This is a robot's foot: it carries the turning arm and encloses the oil-bathed gears that turn it. Origin: turning axis at the mounting face, x toward the motor.

- Mounting: M20 at radius 348 (60°, 180°, 300°), 16 mm dowels at radius 308 (60°, 300°).
- Slewing ring 380 × 40 seated at z 250, sixteen M12 on 350; it must shift 0.2 mm sideways.
- Final gear 330 across, z 140 to 185.
- Gear shafts at x 189 and 339; upper bearings 62 × 17.25 and 47 × 15.25, mouths at z 192.
- Motor at x 470.25, z 230: spigot 130, four M10 on 165.
- Oil pan closes the underside at z 70; oil to z 200.
- Shaft seal 280 × 310 × 15 under the slewing ring, pressed in at z 228 to 243.
- Connector box at 90° and button box at 135°, 310 mm from the axis: four M6 each, 144 × 38 apart, centred at z 37.
- A stop pin in a 44 mm sleeve circles at radius 224, down to z 253, ±165° about the 55° direction; 63 kN at z 288.
- Tilting moment 10 kN m.
- 300 a year; only light cuts are possible.

The brief asks for a closed oil box with accurate seats on two sides. Grey iron, sand cast, gives that shape at 300 a year, and 3 mm of stock suits light cuts.

The gears lie in a row, so the outline is a teardrop: radius 305 round the turning axis, 108 round the motor, with walls of about 15 mm. The deck is at z 288 over the ring and slopes down to z 230 at the nose, where the motor needs its face.

The ring's pocket is 380.4 mm wide, which allows the 0.2 mm shift either way. The seal's 310 mm bore below it is H8, to hold the seal, and has a lead-in 1.5 mm deep at 20°, because a sharp edge can cut the seal as it is pressed in. A trough in the deck, 53 mm wide at its rim and 41 deep, lets the stop pin pass with 6 mm under it; its closed ends are the stops.

Three lugs, 76 mm high, take the M20 screws. Tilting over two feet pulls the third with 10 kN m / 0.522 m = 19 kN. The bearing bosses hang from the deck, so the ring and the upper ends of both shafts are located by one piece.

The floor round the pan's opening is 24 mm thick, and the pan's fourteen M10 threads are 28 mm deep. They open into the oil, 106 mm below its level, and it would creep out along them, so their screws go in with thread sealant, afresh each time the pan has been off.

The part in build123d (millimetres):

```python
"""Base."""

import math
from collections import namedtuple
from functools import cache
from build123d import *

Gear = namedtuple("Gear", "module teeth shift", defaults=(0,))
Shaft = namedtuple("Shaft", "pinion bearing span teeth_from teeth_to body wheel free", defaults=(0,))  # span: between its two bearings; free: beyond its wheel
Wheel = namedtuple("Wheel", "gear face length hub bore key blend")  # key: width, height, length; blend: the radius at its shaft's shoulder
Pinion = namedtuple("Pinion", "gear hub bore start shaft_end teeth_from teeth_to pin pin_at")  # measured from the motor's flange
Motor = namedtuple("Motor", "flange circle screw spigot body length shaft shaft_length pin pin_at")


def polar(radius, angle, centre=(0, 0)):
    return centre[0] + radius * math.cos(math.radians(angle)), centre[1] + radius * math.sin(math.radians(angle))


def ring(circle, count, start=0, centre=(0, 0)):
    """The places on a bolt circle."""
    return [polar(circle / 2, start + 360 * k / count, centre) for k in range(count)]


def centres(a, b):
    return a.module * (a.teeth + b.teeth) / 2


DRAFT, STOCK, LEAD_IN, CLAMP_SINK = 1.5, 3, 0.8, 15
SEAL_LEAD_IN = 1.5, 20  # of a shaft seal's bore: depth, and slope in degrees
THREAD_PITCH = {3: 0.5, 4: 0.7, 5: 0.8, 6: 1, 8: 1.25, 10: 1.5, 12: 1.75, 16: 2, 20: 2.5}
CLEARANCE = {3: 3.4, 4: 4.5, 5: 5.5, 6: 6.6, 8: 9, 10: 11, 12: 13.5, 16: 17.5, 20: 22}
SLEW_SHIFT = 0.2  # the slewing ring can be shifted so far in its pocket, to close axis 1's last mesh at its tightest tooth
TAPERS = {"30202": (15, 35, 11.75), "30204": (20, 47, 15.25), "30205": (25, 52, 16.25), "30206": (30, 62, 17.25), "30207": (35, 72, 18.25), "32014": (70, 110, 25),
          "32914": (70, 100, 20), "32916": (80, 110, 20), "32918": (90, 125, 23), "32920": (100, 140, 25), "32926": (130, 180, 32)}
SLEW_OD = 380
SLEW_OUTER = 350
SLEW_HOLES = 16
BIG_MOTOR = Motor(142, 165, 10, 130, 132, 225, 24, 30, 6, 18)
SPIGOT_L = 4
SQUEEZED = 1.6
TURN_GEAR = Gear(3, 108)
TURN_SLOW_WHEEL = Wheel(Gear(2.5, 100), 28, 48, 60, 40, (12, 8, 40), 1.5)
TURN_FAST_WHEEL = Wheel(Gear(2.5, 84), 20, 30, 38, 22, (6, 6, 20), 1.5)
TURN_SLOW = Shaft(Gear(3, 18), "30206", 122, 5, 54, 46, TURN_SLOW_WHEEL)
TURN_FAST = Shaft(Gear(2.5, 20), "30204", 122, 18, 50, 34, TURN_FAST_WHEEL)
TURN_PINION = Pinion(Gear(2.5, 21), 38, 24, 6, 31, 46, 70, 6, 18)
GAUGE_PIN = 8  # with the turning axis at zero it drops through a reamed hole in the turning arm into the one in this deck
TURN_SLOW_AT = (centres(TURN_GEAR, TURN_SLOW.pinion), 0)
TURN_FAST_AT = (TURN_SLOW_AT[0] + centres(TURN_SLOW_WHEEL.gear, TURN_FAST.pinion), 0)
TURN_MOTOR_AT = (TURN_FAST_AT[0] + centres(TURN_FAST_WHEEL.gear, TURN_PINION.gear), 0)
BASE_OUTLINE = [(0, 0, 305), (470, 0, 108)]  # outlines are the band round circles (x, y, r)
BASE_WALL, DECK_Z, NOSE_Z, PAN_Z, SKIRT_END = 15, 288, 230, 70, 235
DECK_SLOPE = (230, 378)
FEET, FOOT_R, FOOT_H = ring(696, 3, 60), 26, 76
PAN_OPENING = [(0, 0, 185), (350, 0, 113)]
PAN_RIM = 30
SLEW_Z = 250
TURN_BEARING_Z = 192
DECK_UNDER = 216
STOP_R, STOP_ANGLE, STOP_SWEEP, TROUGH_W, TROUGH_Z = 224, 55, 166, 53, 247
OIL_Z = 200  # the oil covers the fast mesh and half of the upper taper rollers
BASE_DOWELS = [polar(308, a) for a in (60, 300)]
TURN_GAUGE = (20, 268)
PLUG_FACE = 310
PANEL_MID = 37
EARTH_AT = (-40, 246, PAN_Z - 1)
BUTTON_ANGLE = 45
HUB_TAPER = 0.1
UP = (0, 0, 1)
DOWN = (0, 0, -1)
BACK = (-1, 0, 0)
LEFT = (0, 1, 0)
AXIS = [(0, 0)]


def spin(angle):
    return Rot(0, 0, angle)


def band(circles, inset=0):
    """The outline of a band laid anticlockwise round circles (x, y, r). One with a negative r presses on it from outside."""
    pairs = list(zip(circles, [*circles[1:], circles[0]]))
    normals = [math.degrees(math.atan2(b[1] - a[1], b[0] - a[0]) - math.acos((a[2] - b[2]) / math.dist(a[:2], b[:2]))) for a, b in pairs]
    with BuildSketch() as outline:
        with BuildLine():
            for k, (a, b) in enumerate(pairs):
                outside = a[2] < 0
                CenterArc(a[:2], abs(a[2] - inset), normals[k - 1] + 180 * outside, (normals[k] - normals[k - 1]) % 360 - 360 * outside)
                Line(polar(a[2] - inset, normals[k], a), polar(b[2] - inset, normals[k], b))
        make_face()
    return outline.face()


def round_band(circles, inset, count, start=0):
    """Evenly spaced places along such a band."""
    rim = band(circles, inset).outer_wire()
    return [(round(p.X, 1), round(p.Y, 1)) for p in (rim.position_at((start + k) / count) for k in range(count))]


def disc(centre, radius):
    with BuildSketch() as outline:
        with Locations(centre):
            Circle(radius)
    return outline.face()


def oblong(x0, x1, y0, y1, corner):
    with BuildSketch() as outline:
        with Locations(((x0 + x1) / 2, (y0 + y1) / 2)):
            RectangleRounded(x1 - x0, y1 - y0, corner)
    return outline.face()


def slab(outline, z0, z1, edge=0, draft=DRAFT):
    """An outline drawn from z0 to z1 with draft, its far edge rounded."""
    face = Pos(0, 0, z0) * outline
    with BuildPart() as block:
        extrude(face if face.normal_at().Z > 0 else -face, abs(z1 - z0), taper=draft)
        if edge:
            fillet(block.faces().sort_by(Axis.Z)[-1].edges(), edge)
    return block.part if z1 > z0 else block.part.mirror(Plane.XY.offset(z0))


def block(lo, hi):
    return Solid.make_box(*(b - a for a, b in zip(lo, hi)), Plane(lo))


def spun(points):
    """A solid of revolution about z through points (r, z)."""
    with BuildPart() as solid:
        with BuildSketch(Plane.XZ):
            Polygon(*points, align=None)
        revolve(axis=Axis.Z)
    return solid.part


Cut = namedtuple("Cut", "kind way points sizes")


def on(points, z):
    return [(x, y, z) for x, y, *_ in points]


def rimmed(way, circles, z, beyond):
    """One pass of the face mill round a band, so far outside it."""
    return Cut("rim", way, [(x, y, z) for x, y, _ in circles], [r + beyond for *_, r in circles])


def bored(way, points, *steps, core=0, seat=True):
    """Steps (d, depth), out of a cored hole or the solid; depth 0 is a spot face. A seat is H7 and has a lead-in."""
    return Cut("seat" if seat else "pocket", way, points, (core, *steps))


def seal_bored(way, points, d, depth, core=0):
    """A shaft seal's bore: H8, with a long lead-in that doesn't cut the seal."""
    return Cut("seal", way, points, (core, d, depth))


def drilled(way, points, d, depth):
    return Cut("drill", way, points, (d, depth))


def reamed(way, points, d, depth):
    return Cut("ream", way, points, (d, depth))


def tapped(way, points, d, depth, pitch=None):
    return Cut("tap", way, points, (d, depth, pitch or THREAD_PITCH[d]))


def removed(cut):
    """The metal that a feature takes away."""
    over = 2 * STOCK
    if cut.kind in ("face", "wall"):
        return [block(*cut.sizes)]
    if cut.kind == "flat":
        return [Plane(p, x_dir=(*p[:2], 0), z_dir=UP) * block((0, -30, -cut.sizes[0]), (over, 30, over)) for p in cut.points]
    if cut.kind == "rim":
        swept = band([(x, y, r) for (x, y, _), r in zip(cut.points, cut.sizes)], -25)
        return [Solid.extrude(Pos(0, 0, cut.points[0][2]) * swept, Vector(cut.way) * over)]
    if cut.kind == "slot":
        plane = Plane(cut.points[0], z_dir=cut.way)
        ends = [plane.to_local_coords(Vector(p)) for p in cut.points]
        with BuildSketch(plane.offset(over)) as slot:
            if len(ends) == 2:
                SlotCenterPoint((ends[0] + ends[1]) / 2, ends[1], cut.sizes[0])
            else:
                SlotArc(Edge.make_three_point_arc(*ends), cut.sizes[0])
        return [Solid.extrude(slot.sketch.face(), Vector(cut.way) * -(cut.sizes[1] + over))]
    if cut.kind == "annulus":
        inner, outer = (d / 2 for d in cut.sizes)
        return [Plane(p, z_dir=cut.way) * spun([(inner, 0), (outer, 0), (outer, 2 * over), (inner, 2 * over)]) for p in cut.points]
    point = lambda d, depth: [(d / 2, -depth), (0, -depth - 0.3 * d)]
    if cut.kind in ("seat", "pocket"):
        side, z = [], over
        for d, depth in cut.sizes[1:]:
            lead = cut.kind == "seat" and depth > 0 <= z and not any(p[1] < 0 for p in side)
            side += [(d / 2 + LEAD_IN, 0), (d / 2, -LEAD_IN)] if lead else [(d / 2, z)]
            side.append((d / 2, z := -depth))
        side.append((0, z))
    elif cut.kind == "seal":
        (_, d, depth), (lead, slope) = cut.sizes, SEAL_LEAD_IN
        mouth = d / 2 + lead * math.tan(math.radians(slope))
        side = [(mouth, over), (mouth, 0), (d / 2, -lead), (d / 2, -depth), (0, -depth)]
    elif cut.kind == "cone":
        _, mouth, end, depth = cut.sizes
        side = [(mouth / 2 + LEAD_IN, 0), ((mouth - HUB_TAPER * LEAD_IN) / 2, -LEAD_IN), (end / 2, -depth), (0, -depth)]
    elif cut.kind == "groove":
        _, d, depth, width = cut.sizes
        side = [(d / 2, -depth + width), (d / 2, -depth), (0, -depth)]
    elif cut.kind == "tap":
        d, depth, pitch = cut.sizes
        side = [(d / 2, over), (d / 2, -depth), (tap_drill(d, pitch) / 2, -depth), *point(tap_drill(d, pitch), depth + 2.5 * pitch)]
    elif cut.kind == "ream":
        d, depth = cut.sizes
        side = [(d / 2, over), (d / 2, -depth), (ream_drill(d) / 2, -depth), *point(ream_drill(d), depth + 1)]
    elif cut.kind == "screw" and cut.sizes[3]:
        d, depth, head, sink = cut.sizes
        side = [(head / 2, over), (head / 2, -sink), (d / 2, -sink), *point(d, depth)]
    else:
        side = [(cut.sizes[0] / 2, over), *point(*cut.sizes[:2])]
    tool = spun([(0, side[0][1]), *side])
    return [Plane(p, z_dir=cut.way) * tool for p in cut.points]


def tap_drill(d, pitch):
    return round(d - pitch + 0.01, 1) if d - pitch <= 13 else d - pitch


def ream_drill(d):
    return round(d) - (0.2 if d <= 13 else 0.5)


def machine(cuts):
    """Takes the features out of the piece being built."""
    if cuts:
        add([solid for cut in cuts for solid in removed(cut)], mode=Mode.SUBTRACT)


Casting = namedtuple("Casting", "outside cores cuts clamps", defaults=((),))


def finished(casting):
    with BuildPart() as piece:
        add(casting.outside)
        for core in casting.cores:
            add(core, mode=Mode.SUBTRACT)
        machine([*casting.clamps, *casting.cuts])
    return piece.part


def cored(centre, d, z0, z1):
    """A round core along z, with a tapered print at each end."""
    return Pos(*centre) * spun([(0, z0 - 32), (d / 2 - 3, z0 - 30), (d / 2, z0 + 1), (d / 2, z1 - 1), (d / 2 - 3, z1 + 30), (0, z1 + 32)])


def clamp_holes(points, z0, z1, sunk=(), sink=CLAMP_SINK):
    """For the screws that hold a wide casting on the mill's plate, their heads sunk on the sides that are faced."""
    ends = {UP: on(points, z1), DOWN: on(points, z0)}
    through = [drilled(UP, ends[UP], 9, z1 - z0 + 1)] if z1 - z0 < 80 else [drilled(way, at, 9, (z1 - z0) / 2 + 0.5) for way, at in ends.items()]
    return [*(drilled(way, ends[way], sink, max(STOCK + 6, (z1 - z0) / 2 - 45)) for way in sunk), *through]


PAN_SCREWS = round_band(PAN_OPENING, -PAN_RIM / 2, 14, 0.5)  # their threads open into the oil: the screws go in with thread sealant
PAN_DOWELS = round_band(PAN_OPENING, -PAN_RIM / 2, 2, 1 / 7)
CONNECTOR_SCREWS = [(x, z) for x in (-72, 72) for z in (PANEL_MID - 19, PANEL_MID + 19)]
FILLER_AT = (410, 105)
VENT_AT = (5, -277)
FLANK = math.degrees(math.acos((BASE_OUTLINE[0][2] - BASE_OUTLINE[1][2]) / BASE_OUTLINE[1][0]))  # the way that the nose's left side looks
LEVEL_WAY, LEVEL_AT = (*polar(1, FLANK), 0), (*polar(170, FLANK - 90, polar(BASE_OUTLINE[0][2] - 4, FLANK)), OIL_Z + 7)  # the oil level plug
AIR_WAYS = [(165, (155, 0, 222), 16), (-50, (TURN_FAST_AT[0] - 20, 0, 207), 32)]  # slope, place, depth: they let the air out of the upper bearings' pockets
PAD = Pos(0, PLUG_FACE, PAN_Z - STOCK) * Rot(-DRAFT, 0, 0) * Plane((0, 0, STOCK - PAN_Z), x_dir=BACK, z_dir=LEFT).location  # the connectors' pad, as cast
BUTTON_PAD = spin(BUTTON_ANGLE) * PAD


def motor_screws(motor, centre):
    return ring(motor.circle, 4, 45, centre)


def motor_seat(motor, way, centre, z, hole, depth, thread):
    """Pilot, shaft opening and blind threads for a motor's flange."""
    return [bored(way, on([centre], z), (motor.spigot, SPIGOT_L + SQUEEZED), (hole, depth)), tapped(way, on(motor_screws(motor, centre), z), motor.screw, thread)]


def plug_seat(way, points, d, depth):
    """Spot face and fine thread for an oil plug."""
    return [bored(way, points, (d + 10, 0), seat=False), tapped(way, points, d, depth, 1.5)]


def taper_seat(way, centre, z, bearing, spot=0):
    """A blind seat for a taper roller bearing, relieved under its cone."""
    _, od, width = TAPERS[bearing]
    return bored(way, on([centre], z), *[(spot, 0)] * bool(spot), (od, width), (od - 7, width + 2))


def deck_slope(drop):
    """All that lies above the base's sloping deck, lowered by drop."""
    with BuildPart() as air:
        with BuildSketch(Plane.XZ):
            Polygon((DECK_SLOPE[0] - 155, 2 * DECK_Z - NOSE_Z - STOCK - drop), (DECK_SLOPE[1], NOSE_Z + STOCK - drop), (700, NOSE_Z + STOCK - drop), (700, 400), (DECK_SLOPE[0] - 155, 400), align=None)
        extrude(amount=400, both=True)
    return air.part


@cache
def base_casting():
    part = PAN_Z - STOCK
    with BuildSketch() as trough:
        SlotArc(Edge.make_three_point_arc(*(polar(STOP_R, STOP_ANGLE + a) for a in (-STOP_SWEEP, 0, STOP_SWEEP))), TROUGH_W)
    with BuildPart() as outside:
        add(slab(band(BASE_OUTLINE), part, DECK_Z))
        add(deck_slope(0), mode=Mode.SUBTRACT)
        fillet([e for e in outside.edges() if e.bounding_box().min.Z > NOSE_Z and (e.geom_type != GeomType.LINE or abs(e.tangent_at().Y) < 0.99)], 12)
        with BuildPart() as skirt:
            add(slab(band(BASE_OUTLINE), part, 2))
            add(slab(band(BASE_OUTLINE, 2 * BASE_WALL - 8), 1, part, draft=2), mode=Mode.SUBTRACT)
            add(slab(oblong(SKIRT_END, 700, -400, 400, 20), 1, part), mode=Mode.SUBTRACT)
        for foot in FEET:
            lug = band([(foot[0] * 0.85, foot[1] * 0.85, FOOT_R), (*foot, FOOT_R)])
            add([slab(lug, part, -STOCK), slab(lug, part, FOOT_H + STOCK)])
        for angle in (0, BUTTON_ANGLE):
            pad = spin(angle) * oblong(-88, 88, 272, PLUG_FACE, 6)
            add([slab(pad, part, 2), slab(pad, part, part + 8)])
            add(slab(spin(angle) * oblong(-60, 60, 255, 330, 5), 1, 63, 5), mode=Mode.SUBTRACT)
        add(slab(trough.face(), DECK_Z + 1, TROUGH_Z, 4), mode=Mode.SUBTRACT)
    with BuildPart() as oil:
        add(slab(band(BASE_OUTLINE, BASE_WALL), PAN_Z + 24, DECK_Z - BASE_WALL))
        add(deck_slope(BASE_WALL + 12), mode=Mode.SUBTRACT)
        add(slab(disc((0, 0), 226), DECK_Z, DECK_UNDER, 8), mode=Mode.SUBTRACT)
        add([slab(disc((0, 0), STOP_R + TROUGH_W / 2 + BASE_WALL), DECK_Z, TROUGH_Z - BASE_WALL - 3, 10), *(slab(disc(p, 16), NOSE_Z, NOSE_Z - 31) for p in motor_screws(BIG_MOTOR, TURN_MOTOR_AT))], mode=Mode.SUBTRACT)
        for centre, radius in ((TURN_SLOW_AT, 46), (TURN_FAST_AT, 38)):
            add(slab(disc(centre, radius), DECK_Z - 20, TURN_BEARING_Z - STOCK), mode=Mode.SUBTRACT)
        add([slab(disc(TURN_SLOW_AT, 24), TURN_BEARING_Z - 5, TURN_BEARING_Z + 30, 6), slab(disc(TURN_FAST_AT, 16), TURN_BEARING_Z - 5, TURN_BEARING_Z + 12, 5)])
        add(slab(band(PAN_OPENING, -1), PAN_Z + 25, 25))
        add(cored((0, 0), 302, DECK_UNDER - 20, DECK_Z))
        add(slab(disc((0, 0), SLEW_OD / 2 - STOCK), SLEW_Z + STOCK, DECK_Z + 30))
    cuts = [rimmed(DOWN, PAN_OPENING, PAN_Z, PAN_RIM / 2),
            bored(DOWN, [(0.925 * x, 0.925 * y, 0) for x, y in FEET], (112, 0), seat=False),
            taper_seat(DOWN, TURN_SLOW_AT, TURN_BEARING_Z, TURN_SLOW.bearing, 96), taper_seat(DOWN, TURN_FAST_AT, TURN_BEARING_Z, TURN_FAST.bearing, 80),
            tapped(DOWN, on(PAN_SCREWS, PAN_Z), 10, 28), reamed(DOWN, on(PAN_DOWELS, PAN_Z), 10, 16),
            bored(DOWN, [EARTH_AT], (34, 0), seat=False), tapped(DOWN, [EARTH_AT], 6, 13),
            bored(UP, on(AXIS, SLEW_Z), (SLEW_OD - 8, 0), core=300, seat=False), seal_bored(UP, on(AXIS, SLEW_Z), 310, SLEW_Z - DECK_UNDER + 1, core=300), bored(UP, on(AXIS, DECK_Z), (SLEW_OD + 2 * SLEW_SHIFT, DECK_Z - SLEW_Z), core=SLEW_OD - 8),
            tapped(UP, on(ring(SLEW_OUTER, SLEW_HOLES, 11.25), SLEW_Z), 12, 22), reamed(UP, on([TURN_GAUGE], DECK_Z), GAUGE_PIN, 7), *plug_seat(UP, on([VENT_AT], DECK_Z - 1), 12, 19),
            bored(UP, on([TURN_MOTOR_AT], NOSE_Z), (196, 0), seat=False), *motor_seat(BIG_MOTOR, UP, TURN_MOTOR_AT, NOSE_Z, 62, 30, 19),
            bored(UP, on(FEET, FOOT_H), (40, 0), seat=False), *plug_seat(UP, on([FILLER_AT], NOSE_Z), 16, 29),
            drilled(DOWN, on(FEET, 0), CLEARANCE[20], FOOT_H + 4), reamed(DOWN, on(BASE_DOWELS, 0), 16, 22), tapped(LEVEL_WAY, [LEVEL_AT], 16, BASE_WALL + 2, 1.5),
            *(drilled((x, 0, z), [at], 5, depth) for slope, at, depth in AIR_WAYS for x, z in [polar(1, slope)]),
            *(tapped(tuple(Plane(pad).z_dir), [tuple((pad * Pos(*p)).position) for p in CONNECTOR_SCREWS], 6, 14) for pad in (PAD, BUTTON_PAD))]
    return Casting(outside.part, [oil.part], cuts, clamp_holes(FEET, -STOCK, FOOT_H + STOCK, [UP, DOWN], 20))


@cache
def make_base():
    return finished(base_casting())


result = make_base()
```
